Two infrared distance sensors look forward out of a pool cleaner's white hull, and each needs a window that lets infrared through and hides what lies behind. The window sits at the bottom of a recess whose flat seat measures 31.2 x 16.2 mm. An opening of 22 x 9 mm goes through the middle of that seat, and the sensor's two 6 mm lenses stand behind it, 5.5 mm to each side of the centre. The hull floods, so the water pressure is equal on both faces. Expect chlorinated water, sun and the odd knock. We need 40,000 a year.

With water on both sides the pane carries no pressure, so its thickness is a matter of stiffness and moulding: 1.5 mm. It is moulded in dark polycarbonate, a grade that passes infrared, looks black from outside and survives a knock.

The outline is 29.8 x 15.6 mm with 1.5 mm corners. That leaves a seat 3.9 mm wide at the ends and 3.3 mm along the long sides, about 270 mm2 for glue, with the whole 22 x 9 mm opening clear. The gap to the recess is 0.3 mm along the long sides but 0.7 mm at the ends. The mould's gate is on one end, and the wider gap takes its mark, so nobody has to trim it flush. Both faces are plain and flat, with no ribs or clips to bend the light.

CAD program (CadQuery, mm):

```python
"""Sensor pane."""

import cadquery as cq

DRAFT = 0.7
WINDOW = (32, 17)
PANE = WINDOW[0] - 2.2, WINDOW[1] - 1.4  # the glue's gap at its ends also takes the gate's vestige

outline = cq.Sketch().rect(*PANE).vertices().fillet(1.5)

pane = cq.Workplane("XY").placeSketch(outline).extrude(1.5, taper=DRAFT)

result = pane
```
